A screw-set plunger presses coax connectors against a pair of jaws. All lengths are from the jaws' face, with the tool shut.

The plunger screws into a slider, tapped M6, whose front is at 55.5 mm and whose thread is 10 mm long. A locknut 9 mm long sits on the plunger against that front. The tip must be settable from 20 to 33 mm, with at least 6 mm of thread engaged.

F connectors have a 3/8-32 UNEF nut up to 6.1 mm deep, and the tip must press on the post at its bottom. Centre pins up to 3.2 mm thick and 10 mm long must stay untouched.

Fingers turn it, without tools, with the slider drawn back 11 mm. It lies between walls 18.8 mm apart. Their edges are 2.8 mm above its axis up to 48 mm, and rise to 7.3 mm above it at 53.5 mm. The push is 3 kN at worst. Damp use; 50,000 a year.

The shape is a stepped pin with a thread, so I cold head it from 23MnB4 and roll the thread and knurl. The tip is drilled, and the piece is toughened and blackened.

The tip is 6.5 mm across with a 7.5 mm boss behind it. Together they stand 6.5 mm ahead of the knurled head, enough for the 6.1 mm nut. A 3.5 mm bore, 12 mm deep with a flared mouth, leaves a centred 3.2 mm pin 0.15 mm all round.

The head is 14 mm across and 5 mm wide. Up to a setting of about 24 mm it rises 4.2 mm above the walls for the fingers. At 33 mm only its front part stands clear, and a fingertip must turn it from above.

The whole plunger is 43 mm long. Set at 20 mm, 20 + 43 - 55.5 = 7.5 mm of thread is in the slider. Set at 33 mm, 11 mm remain between head and slider for the locknut.

The bore ends just inside the stem, where 12.4 mm² remain: 3000 / 12.4 = 242 MPa.

The part in FreeCAD (millimetres):

```python
"""Plunger. z runs from the tip's face, not the jaws', back toward the slider."""

import FreeCAD as App
import Part
from FreeCAD import Vector

THREAD_D = 6
BLANK_D = 5.3
RUN_OUT = 1.5
TIP_D, TIP_L, BOSS_D, HEAD_Z = 6.5, 3.5, 7.5, 6.5   # reaches the post in an F connector's 3/8-32 UNEF nut, which is 6.1 deep at most
BORE_D, BORE_L, BORE_MOUTH, PLUNGER_L = 3.5, 12, 4.5, 43   # the bore takes an F connector's conductor or a 3.2 RCA pin
KNURL_D, KNURL_L, KNURL_TEETH, KNURL_DEPTH, CHAMFER = 14, 5, 44, 0.3, 0.5
STEM_Z = HEAD_Z + KNURL_L
KNURL_RIM = [(KNURL_D / 2 - CHAMFER, 0), (KNURL_D / 2, CHAMFER), (KNURL_D / 2, KNURL_L - CHAMFER), (KNURL_D / 2 - CHAMFER, KNURL_L)]
PLUNGER_HEAD = [(0, 0), (TIP_D / 2, 0), (TIP_D / 2, TIP_L), (BOSS_D / 2, TIP_L + 0.3), (BOSS_D / 2, HEAD_Z),
                *((r, HEAD_Z + z) for r, z in KNURL_RIM), (BLANK_D / 2, STEM_Z)]
ROUNDED = [(TIP_D / 2, 0), (BOSS_D / 2, HEAD_Z), (BLANK_D / 2, STEM_Z)]   # (radius, z) of the filleted edges


def turned(profile):
    """Corners (radius, z) revolved about z."""
    points = [Vector(r, 0, z) for r, z in profile]
    face = Part.Face(Part.makePolygon(points + points[:1]))
    return face.revolve(Vector(0, 0, 0), Vector(0, 0, 1), 360)


def is_rounded(edge):
    curve = edge.Curve
    return isinstance(curve, Part.Circle) and any(
        abs(curve.Radius - r) < 1e-3 and abs(curve.Center.z - z) < 1e-3 for r, z in ROUNDED
    )


def knurl(z):
    r = KNURL_D / 2
    corners = [Vector(r + KNURL_DEPTH, 0, z), Vector(r, KNURL_DEPTH, z), Vector(r - KNURL_DEPTH, 0, z), Vector(r, -KNURL_DEPTH, z)]
    groove = Part.Face(Part.makePolygon(corners + corners[:1])).extrude(Vector(0, 0, KNURL_L))
    return [groove.rotated(Vector(0, 0, 0), Vector(0, 0, 1), i * 360 / KNURL_TEETH) for i in range(KNURL_TEETH)]


plunger = turned([*PLUNGER_HEAD, (BLANK_D / 2, STEM_Z + RUN_OUT), (THREAD_D / 2, STEM_Z + RUN_OUT), (THREAD_D / 2, PLUNGER_L), (0, PLUNGER_L)])
plunger = plunger.makeFillet(0.3, [edge for edge in plunger.Edges if is_rounded(edge)])
plunger = plunger.cut(knurl(HEAD_Z))
plunger = plunger.cut(
    turned([(0, 0), (BORE_MOUTH / 2, 0), (BORE_D / 2, (BORE_MOUTH - BORE_D) / 2), (BORE_D / 2, BORE_L), (0, BORE_L + 0.3 * BORE_D)])
)

result = plunger
Part.show(result)
```
